This part carries and turns a spectrophotometer's grating; 2,000 a year. Heights are in mm above the deck. Angles run anticlockwise from where the grating faces at zero order.

- **Pin:** 5.97 across, free from 1 to 13.2.
- **Pinion:** 18 teeth, module 0.5, 20°, 58.6 out at 75°, height 1 to 9; ratio 12:1. A tooth error of 0.05 costs 1.4 nm of the 2 allowed.
- **Travel:** -2° to 48°, ended by posts 45 out, with flanks at 19° and 131°.
- **Home sensor:** 30 out, sees an edge at 21° at zero order. Slot from 4 to 9; body from 26.5 out.
- **Grating mount:** three M3 inserts, 4 across, 4 long, tops at 9, at (2, ±17) and (17, 0), x being the grating's facing.
- **Backlash spring:** from a post 53 out at -84°, height 11.5.
- **Below:** screw heads up to 3.9.
- **Surroundings:** dark; the frame is glass-filled polyester.

One moulding in black PBT-GF30 gives teeth, hub, insert bosses and spring peg together, which suits 2,000 a year. The frame is of similar plastic, so wheel and centre distance grow much alike as the room warms. The bore is reamed to 6 and runs 12 long. The accuracy of the moulded teeth has to be measured.

The ratio asks for a 216-tooth wheel, but only part of it is used. The posts' flanks are 112° apart and the travel is 50°, so the sector spans 62° and has 36 teeth. Its straight edges meet the posts, and one of them trips the sensor. Elsewhere the plate is a disc 44 across, 4.5 mm short of the sensor's body.

The plate is 3 thick and lies 5 above the deck. That clears the screw heads by 1.1 and the sensor's slot by 1 on each side. Bosses 1 high give the inserts their full 4.

The spring's peg stands 17 behind the axis, where the pull turns the wheel the same way over the whole travel.

CAD program (CadQuery, mm):

```python
"""Grating sector, turning about the z axis. The deck is at z = 56; at zero order the grating faces 65 degrees, anticlockwise from x."""

from math import acos, cos, degrees, radians, sin, tan
import cadquery as cq

FINE = 0.5
ENTRANCE = 40
MODULE = 0.5
BACKLASH = 0.18
GEAR_Z = 61
GEAR_W = 3
HUB_Z = (57, 69)
GRATING_GEAR = (216, 140, (-2, 48))  # teeth, way to the pinion, travel; 0.9 degrees / 16 / 12 = 0.005 a step
SPRING_PEG = (17, 245)
SPRING_Z = 67.5
MOUNT_SEAT = 65
MOUNT_SCREWS = [(2, -17), (2, 17), (17, 0)]
PIVOT = (6, 4)


def polar(r, angle):
    return r * cos(radians(angle)), r * sin(radians(angle))


ZERO_ORDER = (90 + ENTRANCE) / 2


def level(z):
    return cq.Workplane("XY", origin=(0, 0, z))


def wedge(r, start, end):
    return (
        level(GEAR_Z)
        .lineTo(*polar(r, start))
        .threePointArc(polar(r, (start + end) / 2), polar(r, end))
        .close()
        .extrude(GEAR_W)
    )


def sector_edges(gear):
    teeth, mesh, (back, on) = gear
    return mesh - on - 6, mesh - back + 6


def tooth(count):
    """Involute tooth, 20 degrees, on the x axis."""
    pitch = MODULE * count / 2
    base, root, tip = pitch * cos(radians(20)), pitch - 1.25 * MODULE, pitch + MODULE

    def half(r):
        roll = acos(base / max(r, base))
        return 90 / count + degrees(tan(radians(20)) - radians(20) - tan(roll) + roll - BACKLASH / 4 / pitch)

    left, right = ([polar(r, side * half(r)) for r in (max(base, root - 0.1), pitch, tip)] for side in (1, -1))
    return (
        level(GEAR_Z)
        .moveTo(*right[0])
        .threePointArc(right[1], right[2])
        .threePointArc((tip, 0), left[2])
        .threePointArc(left[1], left[0])
        .lineTo(*polar(root - 0.3, half(root)))
        .lineTo(*polar(root - 0.3, -half(root)))
        .close()
        .extrude(GEAR_W)
    )


def sector(gear):
    count, mesh, _ = gear
    first, last = sector_edges(gear)
    angles = [a for k in range(-60, 60) if first + 1 < (a := mesh + 360 * k / count) < last - 1]
    body = wedge(MODULE * (count / 2 - 1.25), first, last)
    one = tooth(count)
    for a in angles:
        body = body.union(one.rotate((0, 0, 0), (0, 0, 1), a))
    return body


def optic_seat(body):
    """A hub, and three bosses for the inserts under an optic's mount."""
    top = GEAR_Z + GEAR_W
    upper = level(top).circle(5).extrude(HUB_Z[1] - top, taper=FINE)
    lower = cq.Workplane("YX", origin=(0, 0, GEAR_Z)).circle(5).extrude(GEAR_Z - HUB_Z[0], taper=FINE)
    turn = (0, 0, ZERO_ORDER)
    bosses = level(top).transformed(rotate=turn).pushPoints(MOUNT_SCREWS).circle(4).extrude(MOUNT_SEAT - top)
    holes = level(GEAR_Z).transformed(rotate=turn).pushPoints(MOUNT_SCREWS).circle(2).extrude(MOUNT_SEAT - GEAR_Z)
    return body.union(upper).union(lower).union(bosses).cut(holes)


plate = sector(GRATING_GEAR).union(level(GEAR_Z).circle(22).extrude(GEAR_W))
peg = (
    cq.Workplane("XY", origin=(*polar(*SPRING_PEG), GEAR_Z + GEAR_W))
    .circle(3.06 / 2)
    .extrude(SPRING_Z + 3.5 - GEAR_Z - GEAR_W, taper=FINE)
)
pivot = level(HUB_Z[0]).circle(PIVOT[0] / 2).extrude(HUB_Z[1] - HUB_Z[0])

result = optic_seat(plate).union(peg).cut(pivot)
```
